One soft mat under the five keys of a toy's remote returns the keys and closes their contacts.

It lies on the circuit board. Places are (x, y) in mm from the middle of the remote's foot, heights from the board.
- Four keys at (±13.3, 69.5), (0, 76.7) and (0, 62.3), with their undersides at 3.95. A fifth at (0, 41.5), with its underside at 2.67.
- Each key travels 0.8 and must not rattle when released.
- At the end of the travel a conductive pill, 2.5 across and 0.5 thick, must bridge the pads under the key. The pills are supplied.
- Two 4.4 mm posts stand on the board at (0, 69.5) and (0, 55.5).
- Soldered pins stand up at (-11.5, 76.3) and (-9.5, 76.3), and more across the middle from y = 81.3.
- 100,000 a year.

A single silicone moulding can be spring, dust cover and contact carrier for all five keys. The sheet is 0.9 mm thick. It is wide only where the side keys are, narrows to 10 mm above and below, and ends at y = 80.6, just beyond the last dome, which reaches to 80.4. The solder spreads some 0.4 round each soldered pin, so it comes down to y = 80.9 and the sheet stays 0.3 clear of it. An end at 81.2 would miss the pins by 0.1 but ride up on the solder. Two 4.6 mm holes fit over the posts and locate it.

Under each key stands a hollow dome, 7.4 mm across at its foot. I make the domes 0.25 mm taller than the gap, 4.2 and 2.9 mm, so each key is always lightly pressed up and can't rattle. The pill hangs from a stub inside the dome, 1.05 above the board when free. The 0.25 of preload brings it to 0.8, exactly the key's travel.

On a flat underside each dome would shut its air in against the board, and a pressed key would come back slowly or stick. So each dome has an air channel in the underside, 1 mm wide and 0.3 deep, from its hollow out to the side of the sheet.

The pills are laid in the mould and cure on to their stubs, so none can drop off. The fifth dome is lower and its skirt thinner, so its feel should be compared with the others on first samples.

The part in FreeCAD (millimetres):

```python
"""Key mat."""

import FreeCAD as App
import Part
from FreeCAD import Vector


def mirrored(half):
    """A whole outline from its right half, listed from the bottom upward."""
    return [*half, *((-x, y) for x, y in reversed(half) if x)]


def centred(rows):
    return [(y, -half, half, depth, n) for y, half, depth, n in rows]


WALL = 1.8
BOSS_D = 4.4
FLANGE = 1.2
GRIP = centred([(0, 11.5, 5.5, 3), (2.2, 14.8, 7.4, 3), (8.5, 19.2, 9, 3), (17, 21.1, 9.5, 3), (25.5, 21.7, 9.5, 3), (38, 20.2, 9.5, 3), (51, 18.2, 9.4, 3), (60, 18, 9, 3)])
KEYS_Y = 69.5
ROUND_KEY_Y = 41.5
ROUND_KEY_D = 8.4
DECK_Z = 10.7
KEY_TRAVEL = 0.8
KEY_PRELOAD = 0.25
KEY_SPOTS = [(13.3, KEYS_Y), (-13.3, KEYS_Y), (0, KEYS_Y + 7.2), (0, KEYS_Y - 7.2), (0, ROUND_KEY_Y)]
REMOTE_BOARD_Z, REMOTE_BOARD_SCREWS = 3.7, [(0, KEYS_Y), (0, 55.5)]
PILL_D, PILL_THICK = 2.5, 0.5


def turned(profile):
    """A solid of revolution from (radius, height) corners."""
    points = [Vector(r, 0, h) for r, h in profile]
    face = Part.Face(Part.makePolygon(points + points[:1]))
    return face.revolve(Vector(0, 0, 0), Vector(0, 0, 1), 360)


def between(rows, at):
    """The row at any station, on curves that pass through the given rows and never overshoot them."""
    at = min(max(at, rows[0][0]), rows[-1][0])
    k = min(sum(r[0] <= at for r in rows), len(rows) - 1) - 1
    h, out = rows[k + 1][0] - rows[k][0], [at]
    t = (at - rows[k][0]) / h
    for i in range(1, len(rows[0])):
        rates = [(b[i] - a[i]) / (b[0] - a[0]) for a, b in zip(rows, rows[1:])]
        slopes = [rates[0], *(2 * p * q / (p + q) if p * q > 0 else 0 for p, q in zip(rates, rates[1:])), rates[-1]]
        out.append((1 + 2 * t) * (1 - t) ** 2 * rows[k][i] + t * (1 - t) ** 2 * h * slopes[k] + t * t * (3 - 2 * t) * rows[k + 1][i] + t * t * (t - 1) * h * slopes[k + 1])
    return out


def height(rows, x, y):
    """How far the remote's outer skin, drawn through rows, stands above its parting plane at x, y."""
    _, x0, x1, depth, n = between(rows, y)
    return depth * (1 - abs((2 * x - x0 - x1) / (x1 - x0)) ** n) ** (1 / n)


KEY_FEET = [DECK_Z - WALL - 0.05 - FLANGE] * 4 + [height(GRIP, ROUND_KEY_D / 2 + 1, ROUND_KEY_Y) - WALL - 0.05 - FLANGE]
MAT_THICK, DOME_R, PILL_Z = 0.9, 3.6, KEY_TRAVEL + KEY_PRELOAD
AIR_WIDE, AIR_DEEP = 1, 0.3  # the domes' air channels, in the underside


def dome_top(foot):
    return foot - REMOTE_BOARD_Z + KEY_PRELOAD


def dome_room(top):
    """The stub under the dome ends in the pill, which meets the board's pads at the end of the key's travel."""
    r, back = PILL_D / 2, PILL_Z + PILL_THICK
    roof = max(top - 1.6, back + 0.1)
    return turned([(0, -0.5), (DOME_R - 0.6, -0.5), (DOME_R - 0.7, MAT_THICK), (r + 0.35, roof), (r + 0.05, roof), (r, back), (0, back)])


outline = [Vector(x, y, 0) for x, y in mirrored([(5, 36.8), (5, 58), (18, 64.5), (18, 74), (5, 74), (5, 80.6)])]  # ends clear of the solder round the pins
mat = Part.Face(Part.makePolygon(outline + outline[:1])).extrude(Vector(0, 0, MAT_THICK))
for x, y in REMOTE_BOARD_SCREWS:
    mat = mat.cut(Part.makeCylinder(BOSS_D / 2 + 0.1, MAT_THICK + 2, Vector(x, y, -1)))

for (x, y), foot in zip(KEY_SPOTS, KEY_FEET):
    top = dome_top(foot)
    dome = turned([(0, 0.4), (DOME_R + 0.1, 0.4), (DOME_R + 0.1, MAT_THICK + 0.1), (2.2, top - 1), (2.1, top), (0, top)])
    mat = mat.fuse(dome.translated(Vector(x, y, 0))).removeSplitter()
    mat = mat.cut(dome_room(top).translated(Vector(x, y, 0)))

# each air channel runs from its dome's hollow out past the side of the sheet
for x, y in KEY_SPOTS:
    corner = Vector(x - 20 if x < 0 else x, y - AIR_WIDE / 2, -AIR_DEEP)
    mat = mat.cut(Part.makeBox(20, AIR_WIDE, 2 * AIR_DEEP, corner))

result = mat.removeSplitter()
Part.show(result)
```
